A revolving sprayer has its own circuit board, which needs a dry enclosure on the flat side of the sprayer's housing.

Datum: the middle of the enclosure's back; x to the rear, y up.

- Room on the housing: x −58.5 to 59.5, y −30.5 to 33.5 mm.
- M4 threads in the housing: (−34, 0) and (51.5, 0).
- A sensor's nut, 7 mm across flats, stands out at (−42, 17.5), and a 16 mm cable grommet at (−40, −15.5). Both must open into the enclosure.
- Board: 58 × 44 × 1.6 mm, holes 50 × 36 mm apart, 8 mm free above it.
- Two 5 mm cables leave to the rear through M8 × 1 glands with 6 mm of thread, 11 mm across flats.
- A flat cover closes the front. Foam seals at front and back, 1.5 mm thick, are squeezed to 1 mm.
- Mist and wash-down; 60 a year.

At 60 a year I mill it from 6061-T6 plate and anodise it: 116 × 57.5 × 14.5 mm. The long walls are only 2.5 mm thick, but the ends are 8 mm. The rear end then holds the glands' full thread, and the corners take the cover's M2.5 screws.

The M4 screws pass through two columns, so they clamp cover, box and housing together. The rear column grows out of the end wall, between the glands.

Each face has a seal bed 1 mm deep. The end lands and a ring round each column stay at full height and meet the neighbour metal to metal, so the foam is always squeezed to 1 mm.

The board stands on four 2 mm bosses toward the rear, with 8.4 mm free above it. That leaves the front for wiring, where a 13 mm hole gives room round the sensor's nut and a 17 mm hole clears the grommet.

The part in FreeCAD (millimetres):

```python
"""Side box. Its back lies on z = 0; x runs to the rear and y is up."""

import math

import FreeCAD as App
import Part
from FreeCAD import Vector

X = Vector(1, 0, 0)
Z = Vector(0, 0, 1)
SIDES = (1, -1)  # signs for mirrored places
PITCH = {2.5: 0.45, 3: 0.5, 4: 0.7, 5: 0.8}  # ISO coarse
CLEAR = {2.5: 2.9, 3: 3.4, 4: 4.5, 5: 5.5}  # clearance holes
FOAM_SQUEEZED = 1
SENSOR_AT = (25, 0)
SENSOR_ROOM = 13
WIRE_HOLE_AT = (27, -33)
GROMMET_ROOM = 17
SIDE_L, SIDE_H, SIDE_T, SIDE_AT = 116, 57.5, 14.5, (67, -17.5)
SIDE_END, SIDE_WALL, SIDE_FLOOR, SIDE_BOSS_H, SIDE_R = 8, 2.5, 2.5, 2, 3.2
SIDE_LAND, COLUMN_R, COLUMN_STOP_D = 5.5, 5.5, 6.3  # lands and stops set the gaskets' squeeze
SIDE_COLUMNS = [(-34, 0), (51.5, 0)]  # these and the next from the middle of the side box
COVER_SCREWS = [(sx * 54.5, sy * 24) for sx in SIDES for sy in SIDES]
GLANDS, GLAND_THREAD, GLAND_Z = (11, -12), 8, 8
SPRAY_X = 10
SPRAY_HOLES = [(sx * 25, sy * 18) for sx in SIDES for sy in SIDES]


def holes(shape, places, way, d, depth):
    """Plain holes that enter at places and run along way."""
    return shape.cut([Part.makeCylinder(d / 2, depth, Vector(*p), way) for p in places])


def tapped(shape, places, way, size, depth):
    """Blind threads, with the drill's run-out under the tap."""
    pitch = PITCH[size]
    shape = holes(shape, places, way, size, depth)
    return holes(shape, places, way, size - pitch, depth + 1.5 * pitch)


def side_plan(length, height, radius, z, depth):
    """A prism in the side box that goes round both its columns."""
    inner, outer = [Vector(x, y, 0) for x, y in SIDE_COLUMNS]
    end, top = length / 2, height / 2

    # the outer column notches the end; rounds lead from the end into the notch
    x = end - SIDE_R
    y = math.sqrt((radius + SIDE_R) ** 2 - (outer.x - x) ** 2)
    rounds = []
    for sy in SIDES:
        centre = Vector(x, sy * y, 0)
        inward = (outer - centre).normalize()
        middle = (X + inward).normalize()
        rounds.append([centre + way * SIDE_R for way in (X, middle, inward)])
    upper, lower = rounds

    straight = Part.makePolygon([
        upper[0],
        Vector(end, top, 0),
        Vector(-end, top, 0),
        Vector(-end, -top, 0),
        Vector(end, -top, 0),
        lower[0],
    ])
    outline = Part.Wire(straight.Edges + [
        Part.Arc(lower[0], lower[1], lower[2]).toShape(),
        Part.Arc(lower[2], outer - X * radius, upper[2]).toShape(),
        Part.Arc(upper[2], upper[1], upper[0]).toShape(),
    ])
    plan = Part.Face(outline).extrude(Z * depth)
    plan = plan.cut(Part.makeCylinder(radius, depth, inner))
    return plan.translated(Z * z)


def side_room():
    room = side_plan(SIDE_L - 2 * SIDE_END, SIDE_H - 2 * SIDE_WALL, COLUMN_R, SIDE_FLOOR, SIDE_T)
    corners = [e for e in room.Edges
               if e.BoundBox.ZLength > 1 and abs(e.CenterOfMass.y) > SIDE_H / 3]
    return room.makeFillet(SIDE_R, corners)


bosses = [(SPRAY_X + x, y) for x, y in SPRAY_HOLES]
box = Part.makeBox(SIDE_L, SIDE_H, SIDE_T, Vector(-SIDE_L / 2, -SIDE_H / 2, 0))
for z in (0, SIDE_T - FOAM_SQUEEZED):
    box = box.cut(side_plan(SIDE_L - 2 * SIDE_LAND, SIDE_H, COLUMN_STOP_D / 2, z, FOAM_SQUEEZED))
box = box.cut(side_room())
box = box.multiFuse([Part.makeCylinder(3, SIDE_BOSS_H, Vector(x, y, SIDE_FLOOR)) for x, y in bosses])
box = box.removeSplitter()
box = holes(box, [(x, y, 0) for x, y in bosses], Z, 2.5, SIDE_FLOOR + SIDE_BOSS_H)
box = holes(box, [(x, y, 0) for x, y in SIDE_COLUMNS], Z, CLEAR[4], SIDE_T)
box = tapped(box, [(x, y, SIDE_T) for x, y in COVER_SCREWS], -Z, 2.5, 6)
for (y, z), d in ((SENSOR_AT, SENSOR_ROOM), (WIRE_HOLE_AT, GROMMET_ROOM)):
    box = holes(box, [(y - SIDE_AT[0], z - SIDE_AT[1], 0)], Z, d, SIDE_FLOOR)
box = holes(box, [(SIDE_L / 2, y, GLAND_Z) for y in GLANDS], -X, GLAND_THREAD, SIDE_END + 1)

result = box
Part.show(result)
```
